Shaft seals wear a groove in soft stainless steel, and an axle is costly to replace. This renewable part gives a wheel axle's seal something better to run on. 48 are needed a year.

Measured outward from the bearing beside it:
- The axle's seat is 25.01 mm in diameter, up to 10.5 mm.
- The wheel hub's face is at 12 mm. The hub is clamped through this part against the bearing with about 10 kN.
- The bearing's inner ring is 33.6 mm outside. Nothing else on the bearing may be touched.
- The seal, 35 x 47 x 7, has two lips, at 3 and 7.5 mm. It is pushed on from the hub's end.

Conditions: about 90 rpm both ways, seawater with grit outside, grease inside, 50 m depth. No water may creep along the axle.

Grit under the lips calls for a hard, smooth track. I turn the sleeve from stainless steel 316, then hard-chrome its track and grind that to size last, as chrome comes rough from the bath: 316 for the seawater, chrome for the wear.

The bore is 24.98 mm, a press fit of 0.03 mm on the axle. Pressed on dry, it could still let water creep along the tool marks, with 5 bar behind it at 50 m. So the bore gets a thin film of anaerobic retaining compound before pressing, which closes that path. The length is 12 mm, so hub, sleeve and bearing clamp up solid.

At the bearing the outside narrows to a 32 mm nose, which touches the inner ring alone. It reaches the full 35 mm within 1.5 mm, before the first lip at 3. With the bore's chamfer, the nose has 274 mm² to carry 10 kN: 36 MPa.

At the hub's end the outside tapers by 0.75 mm a side over the last 2 mm. The seal's lips slide up that taper without folding, and the outer lip at 7.5 mm still runs on the full diameter, which ends at 10.

The model, in CadQuery:

```python
"""Axle sleeve."""

import cadquery as cq

BEARING_BORE = 25
BEARING_W = 15
TRACK_D = 35
TRACK_BORE, TRACK_NOSE, TRACK_LEAD = BEARING_BORE - 0.02, 32, (0.75, 2)  # pressed on; its nose bears on the inner ring alone; the lead-in's rise and length
LEAD = 0.5  # lead-in chamfer
WEB_IN = 110
AXLE_SHOULDER = 83

length = WEB_IN - AXLE_SHOULDER - BEARING_W

r, bore, nose, (rise, lead) = TRACK_D / 2, TRACK_BORE / 2, TRACK_NOSE / 2, TRACK_LEAD
sleeve = (
    cq.Workplane("XZ")
    .polyline([(bore + LEAD, 0), (nose, 0), (r, r - nose), (r, length - lead), (r - rise, length), (bore, length), (bore, LEAD)])
    .close()
    .revolve(360, (0, 0, 0), (0, 1, 0))
)

result = sleeve
```
